A small electric motor, a smooth can 8.5 mm in diameter and 20 mm long, must stand upright in a 10 mm hole through a 1.2 mm plate on a micro quadcopter. Design the piece between them. Taking the hole's axis as datum, the plate is flat out to 8 mm, and a 5.7 mm wide gap runs from the hole to the plate's edge on one side. The piece is fitted from above at the factory; later the owner pushes the motor in from above by thumb, and out again, without tools or glue. It has to hold the motor against 0.4 N of upward thrust and 10 N upward in a hard landing, and keep motor vibration out of the plate. Use is dry, mostly indoors, and 20,000 are needed a year.

Grip, damping and a snap fit all point to soft rubber. I choose nitrile of about 55 Shore A, compression moulded; a round part this soft strips off its own undercut, so the mould needs no slides.

The bore is 8.2 mm, 0.3 mm under the can. The wall in the hole is 0.9 mm and is squeezed to 0.75 mm, to grip by friction. The push-in force and the grip still have to be tested with real motors.

A 15.2 mm flange rests on the plate and takes the thumb's push. Below, a 12.8 mm barb hooks 1.4 mm under the edge and resists thrust and landing. Its cone starts at 9.4 mm, so it finds the 10 mm hole, and it folds into the empty bore on the way through. With the motor in, it can't fold back.

The groove is 1.1 mm wide on the 1.2 mm plate, so it sits without play; 0.3 mm chamfers help its lips over the edge. The height of 6 mm leaves 5 mm of straight bore between rounded ends.

The model, in CadQuery:

```python
"""Grommet."""

import cadquery as cq

BOARD_T = 1.2  # the plate's thickness
RING_D = 10  # the hole in the plate
GROMMET_D, GROMMET_H, BORE_R = 15.2, 6, 0.5
GROMMET_BORE = 8.2  # 0.3 under the can of an 8.5 x 20 coreless motor, which a thumb pushes in
CROWN_D, DOME_R, RIM_T = 9.4, 4.5, 0.7
GROOVE_D, GROOVE_W = RING_D, BOARD_T - 0.1
LIP_CHAMFER = 0.3  # each lip rides up onto the board's edge
BARB_D = 12.8  # its cone starts at the crown's size, so that it enters the ring

bore, crown, end, lip = GROMMET_BORE / 2, CROWN_D / 2, GROMMET_H / 2, GROOVE_W / 2
flange, barb = (GROMMET_D / 2, lip + RIM_T), (BARB_D / 2, -lip - RIM_T)

result = (
    cq.Workplane("XZ")
    .moveTo(crown, end)
    .radiusArc(flange, DOME_R)
    .lineTo(GROMMET_D / 2, lip + LIP_CHAMFER)
    .lineTo(GROMMET_D / 2 - LIP_CHAMFER, lip)
    .lineTo(GROOVE_D / 2, lip)
    .lineTo(GROOVE_D / 2, -lip)
    .lineTo(BARB_D / 2 - LIP_CHAMFER, -lip)
    .lineTo(BARB_D / 2, -lip - LIP_CHAMFER)
    .lineTo(*barb)
    .lineTo(crown, -end)
    .lineTo(bore + BORE_R, -end)
    .radiusArc((bore, -end + BORE_R), BORE_R)
    .lineTo(bore, end - BORE_R)
    .radiusArc((bore + BORE_R, end), BORE_R)
    .close()
    .revolve(360, (0, 0, 0), (0, 1, 0))
)
```
